A glass-fibre bandage holds the magnets on a motor's rotor. Its cut edge at each end must be covered so that it cannot lift or fray at 3,000 rpm.

- Datum: the outer face of the rotor's end plate, a flat rim from 100 to 111 mm across.
- From 0 to 9 mm inward the rim is cylindrical. The bandage on it is 112 mm across and ends 1 mm short of the datum.
- Further in, the bandage climbs to 114 mm over the magnets, which end 13 mm from the datum. Their field must not be drawn off.
- The finished rotor is slid through a 116 mm stator bore and needs 1 mm of air all round.
- The part goes on while the bandage's resin is wet, and both cure together.
- 6,000 a year.

The radial room is 1 mm: 112 mm of bandage below and 114 mm allowed outside. A thin metal cap fits there. A magnetic steel one so near the magnets would draw leakage flux, so it is 304 stainless.

It is turned from thick-walled tube, 125 mm outside and 100 mm inside, so far less metal is cut away than from solid bar. 4 inch pipe is nearer in size, but its nominal 114.3 mm leaves only 0.15 mm a side to turn, and it may come 0.8 mm under size. The seat is 112.1 mm, which leaves 0.05 mm a side for resin, and the wall is 0.95 mm. The mouth opens by 0.3 mm a side over the first millimetre, so it rides over the wet fibres without scraping them back.

The sleeve is 9 mm deep, the length of the cylindrical rim. A 1 mm lip closes the end down to a 105 mm bore. It stops on the plate's flat rim, which sets the depth without a gauge and hides the cut edge.

The part in CadQuery (millimetres):

```python
"""Securing ring. Pushed over the edge of the bandage before its resin cures; z = 0 is its open end."""

import cadquery as cq

CORE_D = 105
MAGNET_T = 4
BANDAGE_T = 0.5
MAGNET_D = CORE_D + 2 * MAGNET_T
PLATE_RIM_D = 111
RING_T, RING_L, RING_BORE = 1, 9, 105


def half_section(*points):
    """The half section of a round piece, from (radius, z)."""
    return cq.Workplane("XZ").polyline(points).close()


RING_SEAT_D = PLATE_RIM_D + 2 * BANDAGE_T + 0.1
RING_D = MAGNET_D + 2 * BANDAGE_T

seat, out = RING_SEAT_D / 2, RING_D / 2
ring = half_section(
    (seat + 0.3, 0),
    (out, 0),
    (out, RING_L + RING_T),
    (RING_BORE / 2, RING_L + RING_T),
    (RING_BORE / 2, RING_L),
    (seat, RING_L),
    (seat, 1),
).revolve(360, (0, 0, 0), (0, 1, 0))

result = ring
```
